A centrifuge rotor's clamping nut must stay in the rotor when it is off the shaft, and needs something to push against when it jacks the rotor free with up to 1.7 kN. Design the piece that closes its pocket, 400 a year.

From the rotor's flat face, an M22 x 1 thread goes down 9.5 mm, and a 21 mm bore goes on to a floor at 11.5 mm. In that floor a 16.3 mm recess, 2.5 mm deep, holds a loose washer 16 mm wide and 1.6 mm thick, which must stay centred when the rotor is turned over. The nut's 16 mm flange has its top 9 mm below the face when tight, and must rise 7.5 mm. Its 12 mm post passes upward, and the user's key needs it free from 12 mm above the face. The space is 40 mm across. The piece comes out for inspection, and is autoclaved.

The piece is a threaded cap with a hole for the post. It is turned from 7075-T6 bar and hard anodised.

Its inner face lies 1.5 mm below the rotor's face, which gives the flange its 7.5 mm of rise. A 12.2 mm hole passes the 12 mm post but stops the 16 mm flange, and 12 mm of metal above that face takes the jacking force.

Below the thread a 20.5 mm nose reaches to 0.2 mm above the pocket's floor. Its 16.3 mm bore carries the recess wall upward, so the 1.6 mm washer cannot slip aside through the gap when the rotor is upside down.

A 25 mm shoulder seats on the rotor's face, so the thread has a definite stop, and a 2 mm relief under it lets the thread run out. The head is 10.5 mm high, clear of the key, with two flats 22 mm apart for a spanner.

As the nut jacks, its flange drags the cap in the direction that unscrews it, with about 1.8 N m (1.7 kN x 0.15 friction x 6.9 mm mean radius). So the cap is drawn to 25 N m and set with a medium-strength threadlocker, which holds at autoclave heat and can be undone for inspection.

CAD program (OpenSCAD, mm):

```openscad
// Nut cap.

$fn = 96;

EDGE = 0.5;
DISH_Z = 56;
SEAT_D = 16.3;  // centres the thrust washer
SEAT_Z = 42;
SOCKET_Z = 44.5;
POST_D = 12;
FLANGE_T = 3.4;
SHAFT_PITCH = 1.25;
NUT_TURNS = 6;
CAP_D = 25;
CAP_H = 10.5;
CAP_AF = 22;  // two flats for a 22 mm crowfoot spanner
CAP_THREAD_D = 22;
CAP_THREAD_L = 8;
CAP_RELIEF_D = 20.5;
CAP_RELIEF_L = 2;
CAP_NOSE_L = DISH_Z - SOCKET_Z - 0.2;  // the nose carries the wall of the seat on upward, so that the washer cannot slip aside
CAP_HOLE_D = POST_D + 0.2;
CAP_HOLE_EDGE = 0.2;
WASHER_T = 1.6;
NUT_Z = SEAT_Z + WASHER_T;
CAP_CEILING = NUT_Z + FLANGE_T + NUT_TURNS * SHAFT_PITCH - DISH_Z;

eps = 0.01;

// Half section of the cap; it seats at height 0 on the rotor's flat face, which lies DISH_Z above the rotor's underside.
module cap_section() {
    cap = CAP_D / 2;
    thread = CAP_THREAD_D / 2;
    relief = CAP_RELIEF_D / 2;
    bore = SEAT_D / 2;
    hole = CAP_HOLE_D / 2;
    polygon([
        [bore, -CAP_NOSE_L],
        [relief - EDGE, -CAP_NOSE_L],
        [relief, -CAP_NOSE_L + EDGE],
        [relief, -CAP_THREAD_L],
        [thread, thread - relief - CAP_THREAD_L],
        [thread, -CAP_RELIEF_L],
        [relief, -CAP_RELIEF_L],
        [relief, 0],
        [cap, 0],
        [cap, CAP_H - EDGE],
        [cap - EDGE, CAP_H],
        [hole, CAP_H],
        [hole, CAP_CEILING + CAP_HOLE_EDGE],
        [hole + CAP_HOLE_EDGE, CAP_CEILING],
        [bore, CAP_CEILING]
    ]);
}

difference() {
    rotate_extrude() cap_section();
    for (a = [0, 180])
        rotate([0, 0, a])
            translate([-CAP_D, CAP_AF / 2, -eps])
                cube([2 * CAP_D, CAP_D, CAP_H + 2 * eps]);
}
```
